- One of four wheels under a turntable trolley in a blasting cabinet, pushed by hand.
- Datum: axle axis at the trolley's side face; z outward.
- The rail's top lies 30 mm below the axis. The rail is 40 mm wide, and its inner face is at z = 15.
- The fixed axle has a 34 mm collar to z = 6.4, a 20 mm neck to z = 15 and a 15 mm seat to z = 33, and ends at z = 36.5.
- Two 15 × 32 × 9 sealed ball bearings sit on it from z = 15 to 33. A 32 × 5 rubber cap closes the outer end.
- Load: up to 600 N on one wheel.
- Grit lies everywhere, and static charge from the work must drain to the rail.
- 160 a year.

Static decides the material: a plastic tyre would insulate the trolley, so the wheel is metal throughout. I turn it from C45 bar and zinc-plate it.

The tread is 60 mm across and 29 mm wide. A 72 mm flange runs 1 mm inside the rail and reaches 6 mm below its top, which guides the trolley both ways because the opposite wheel mirrors it.

The bearings press into a 31.98 mm bore, against a shoulder that touches only their outer rings. Inboard, the bore closes to 21 mm round the axle's 20 mm neck, and the wheel's face runs 0.6 mm from the collar. Grit has to pass that narrow corner before it meets a bearing seal. The bore runs straight to the outer end, where it takes the cap.

The model, in build123d:

```python
"""Wheel. Steel, on the rail's bare top: the work's static charge goes to earth through the bearings.
z = 0 is the flange's inboard face, 7 mm out from the trolley's side; z points outward"""

import math
from build123d import *

WHEEL_D = 60
WHEEL_W = 36
WHEEL_SEAT = 8
WHEEL_BEARING = (15, 32, 9)


def turned(outside, inside=None, edge=0.3):
    """A body of revolution from steps (diameter, from z, to z), with its outer corners chamfered."""
    corners = lambda steps: [(d / 2, z) for d, z0, z1 in steps for z in (z0, z1)]
    ring = corners(outside) + corners(inside or [(0, outside[0][1], outside[-1][2])])[::-1]
    ring = [Vector(p) for p, q in zip(ring, ring[1:] + ring[:1]) if math.dist(p, q) > 1e-6]
    points = []
    for before, at, after in zip(ring[-1:] + ring, ring, ring[1:] + ring[:1]):
        a, b = at - before, after - at
        size = min(edge, 0.4 * a.length, 0.4 * b.length)
        square = a.normalized().cross(b.normalized()).Z > 0.99 and at.X > 0 and size > 0.12
        points += [at - a.normalized() * size, at + b.normalized() * size] if square else [at]
    with BuildSketch(Plane.XZ) as section:
        Polygon(*points, align=None)
    revolve(section.sketch, Axis.Z)


outer = WHEEL_BEARING[1]
with BuildPart() as wheel:
    turned([(WHEEL_D + 12, 0, 7), (WHEEL_D, 7, WHEEL_W)], [(21, 0, WHEEL_SEAT - 1), (outer - 4, WHEEL_SEAT - 1, WHEEL_SEAT), (outer - 0.02, WHEEL_SEAT, WHEEL_W)], 0.8)

result = wheel.part
```
